This plate closes the rear of a rod actuator and joins its body, screw bearing, motor unit and belt cover. The datum is the screw's axis at the body's end face; x points away from the motor, y up.

- Body: M5 threads at x ±33.5, y -20.5 and -10; 4 mm dowels at x ±26, y -33.
- Bearing housing: 42 mm boss, 5 mm long; M5 threads at x ±17, y ±22. It must shift 0.25 mm while being lined up.
- Motor unit: axis at x -87; 35.9 mm boss, 2 mm long; M5 threads 14 mm across and 24 mm up and down from it. Travel 1 mm outward, 3 mm inward.
- Cover: M5 screws at x -126 and 36, y -31.5 and 40.4; outline x -131 to 41, y -36.5 to 45.4.
- Pulley from 10.5 mm behind the body.
- Loads: 370 N along the axis, 98 N of belt pull, 2 kg motor unit. M4 earth point in front. IP40.

The screw's thrust enters 37 mm above the body's underside and leaves through four lower screws. Tipping about the bottom edge, 370 N puts about 185 N on each upper one, little for M5. A milled 6061 plate of 10 mm carries this and stops 0.5 mm short of the pulley. The through bores and slots are cut from the rear in one holding, so the axes agree.

The bearing housing passes through a 42.6 mm hole and its screws through 5.5 mm ones, so it can float 0.25 mm until the screw has lined it up. The body, which must not move, gets reamed dowel holes.

For the motor unit there is a 36 mm high window and four 5.5 mm slots, all with 4 mm of travel, so the window guides the unit while the belt is tensioned.

The fixed screws' heads are sunk 5.4 mm, because one of them lies under the belt. The cover's threads are blind, so dust can't pass. An M4 hole in front takes the earth wire.

The part in CadQuery (millimetres):

```python
"""Belt plate. Here y = 0 is the body's underside, 37 mm below the screw's axis; z = 0 is the plate's rear face, and z points toward the body."""

import cadquery as cq


def inset(limits, by):
    x0, y0, x1, y1 = limits
    return x0 + by, y0 + by, x1 - by, y1 - by


def corners_of(limits):
    x0, y0, x1, y1 = limits
    return [(x0, y0), (x1, y0), (x1, y1), (x0, y1)]


def pair(x, y):
    return [(x, y), (-x, y)]


def four(dx, dy, x=0, y=0):
    return corners_of((x - dx, y - dy, x + dx, y + dy))


PITCH = {3: 0.5, 4: 0.7, 5: 0.8, 6: 1.0}  # ISO metric coarse
CLEARANCE = {3: 3.4, 4: 4.5, 5: 5.5, 6: 6.6}  # ISO 273 medium
COUNTERBORE = {4: (8, 4.4), 5: (9.5, 5.4), 6: (11, 6.5)}  # for ISO 4762 heads: diameter, depth
LEAD_IN = 0.5  # chamfer on seats and spigots
DOWEL_D = 4
DOWEL_LEAD_IN = 0.3
WIDTH, CASE_W, CASE_H = 82, 172, 82.4
AXIS_H = 37
BELT_PLATE_T = 10
BELT_COVER_SCREW = 5
SIDE_X = 40.5
REAR_SCREWS = pair(33.5, 16.5) + pair(33.5, 27)
REAR_M = 5
DOWELS = pair(26, 4)  # locate the belt plate
FRONT_LIFT = 0.5
HOUSING_BOSS_D = 42
HOUSING_SCREWS = four(17, 22, 0, AXIS_H)
HOUSING_PASS = HOUSING_BOSS_D + 0.6  # the housing floats in the belt plate until the screw has lined it up
BELT_PITCH = 3
BELT_TEETH = 88
PULLEY_TEETH = 30
CENTRES = (BELT_TEETH - PULLEY_TEETH) * BELT_PITCH / 2
MOTOR_X = -CENTRES
CASE = (WIDTH / 2 - CASE_W, FRONT_LIFT, WIDTH / 2, CASE_H)  # only the base touches the machine
BELT_PLATE_OUTLINE = corners_of((CASE[0] + 0.5, FRONT_LIFT, SIDE_X, CASE_H - 1))
BELT_PLATE_R = 4.5
BELT_COVER_EDGE = 5
BELT_COVER_SCREWS = corners_of(inset(CASE, BELT_COVER_EDGE))
BELT_COVER_THREAD, BELT_COVER_SPARE = 7.3, 1.6  # blind, so that the plate's front stays shut
EARTH_HOLE, EARTH_M, EARTH_THREAD = (36, 55), 4, 6.5
SLIDE_OUT, SLIDE_IN = 1, 3  # travel of the motor unit, to tension and to fit the belt
SLOT_MID, SLOT_RUN = MOTOR_X + (SLIDE_IN - SLIDE_OUT) / 2, SLIDE_IN + SLIDE_OUT
WINDOW_D, TENSION_SCREWS, TENSION_M = 36, four(14, 24, SLOT_MID, AXIS_H), 5

REAR = cq.Workplane("XY")
FRONT = cq.Workplane("XY", origin=(0, 0, BELT_PLATE_T))


def tapped_hole(body, face, spots, m, depth, spare, direction):
    """A blind thread, with its core hole so many pitches deeper."""
    core_depth = depth + spare * PITCH[m]
    return (
        body.copyWorkplane(face)
        .pushPoints(spots)
        .circle(m / 2)
        .cutBlind(direction * depth)
        .copyWorkplane(face)
        .pushPoints(spots)
        .circle((m - PITCH[m]) / 2)
        .cutBlind(direction * core_depth)
    )


plate = (
    cq.Workplane("XY")
    .polyline(BELT_PLATE_OUTLINE)
    .close()
    .extrude(BELT_PLATE_T)
    .edges("|Z")
    .fillet(BELT_PLATE_R)
)

# motor window and tension slots
plate = (
    plate.copyWorkplane(REAR)
    .pushPoints([(SLOT_MID, AXIS_H)])
    .slot2D(SLOT_RUN + WINDOW_D, WINDOW_D)
    .cutBlind(BELT_PLATE_T)
    .faces(">Z")
    .edges(
        cq.selectors.BoxSelector(
            (SLOT_MID - 25, AXIS_H - 20, BELT_PLATE_T - 1),
            (SLOT_MID + 25, AXIS_H + 20, BELT_PLATE_T + 1),
        )
    )
    .chamfer(LEAD_IN)
    .copyWorkplane(REAR)
    .pushPoints(TENSION_SCREWS)
    .slot2D(SLOT_RUN + CLEARANCE[TENSION_M], CLEARANCE[TENSION_M])
    .cutBlind(BELT_PLATE_T)
)

# housing and dowels, with their lead-ins at the front
plate = (
    plate.copyWorkplane(FRONT)
    .pushPoints([(0, AXIS_H)])
    .cskHole(HOUSING_PASS, HOUSING_PASS + 2 * LEAD_IN, 90)
    .copyWorkplane(FRONT)
    .pushPoints(DOWELS)
    .cskHole(DOWEL_D, DOWEL_D + 2 * DOWEL_LEAD_IN, 90)
)

# screws with their heads sunk in the rear face
head_d, head_depth = COUNTERBORE[REAR_M]
plate = (
    plate.copyWorkplane(FRONT)
    .pushPoints(REAR_SCREWS + HOUSING_SCREWS)
    .hole(CLEARANCE[REAR_M])
    .copyWorkplane(REAR)
    .pushPoints(REAR_SCREWS + HOUSING_SCREWS)
    .circle(head_d / 2)
    .cutBlind(head_depth)
)

plate = tapped_hole(plate, REAR, BELT_COVER_SCREWS, BELT_COVER_SCREW, BELT_COVER_THREAD, BELT_COVER_SPARE, 1)
plate = tapped_hole(plate, FRONT, [EARTH_HOLE], EARTH_M, EARTH_THREAD, 2, -1)

result = plate
```
